- A bearing for the slotted stays that carry a mailbox's drop-down rear door. One sits at each end of both stays: four per box, 6,000 a year.
- It is clamped to a steel lug by an M5 bolt, which must be tightened fully without pinching the stay.
- Stacked on the lug, around this part: a nylon washer (bore 8.4, 1.6 thick), the stay (1.9 thick, with a hole or slot 8.4 wide) and, at the sliding end, a wave washer of 0.5 mm sheet with the same bore.
- The wave washer must be squeezed to 0.7 mm, so that it brakes the door evenly.
- The stay must not slip off sideways.
- Load: 236 N across the bearing, from someone leaning on the open door.
- Damp air, no grease.

The bolt needs a solid column to pull against, and the stay needs a fixed gap. A flanged bush gives both. Its body is 4.2 mm long: 1.6 for the nylon washer, 1.9 for the stay and 0.7 for the squeezed wave washer, which is left as play at the other end. The braking force thus comes from a turned length and not from how hard the bolt is tightened.

The body is 8 mm across, 0.4 less than the slot. Its flange, 16 across and 1.5 thick, laps the slot by 3.8 on each side and keeps the stay on. The bore of 5.2 passes the M5 bolt.

Bearing pressure is 236 / (8 × 1.9) = 16 MPa, low for brass on steel. Free-cutting brass C360 runs dry against the stay and doesn't rust. At 6,000 a year it is a quick bar job: turn, drill, part off. The parted face only takes the bolt's head, so its finish doesn't matter.

The model, in FreeCAD:

```python
"""Stay bush."""

import FreeCAD as App
import Part
from FreeCAD import Vector

T14 = 1.9
STAY_BUSH_D, STAY_BUSH_BORE, STAY_BUSH_HEAD_D, STAY_BUSH_HEAD_H = 8, 5.2, 16, 1.5  # flanged, and bolted home on the lugs
STAY_GAP = 0.7  # left by the bushes; at the stay's sliding end a wave washer lies in it, and brakes the door
NYLON_M8 = (8.4, 16, 1.6)
STAY_BUSH_L = STAY_GAP + NYLON_M8[2] + T14

bush = Part.makeCylinder(STAY_BUSH_D / 2, STAY_BUSH_L)
head = Part.makeCylinder(STAY_BUSH_HEAD_D / 2, STAY_BUSH_HEAD_H, Vector(0, 0, STAY_BUSH_L))
bore = Part.makeCylinder(STAY_BUSH_BORE / 2, STAY_BUSH_L + STAY_BUSH_HEAD_H + 2, Vector(0, 0, -1))
bush = bush.fuse(head).cut(bore).removeSplitter()

result = bush
Part.show(result)
```
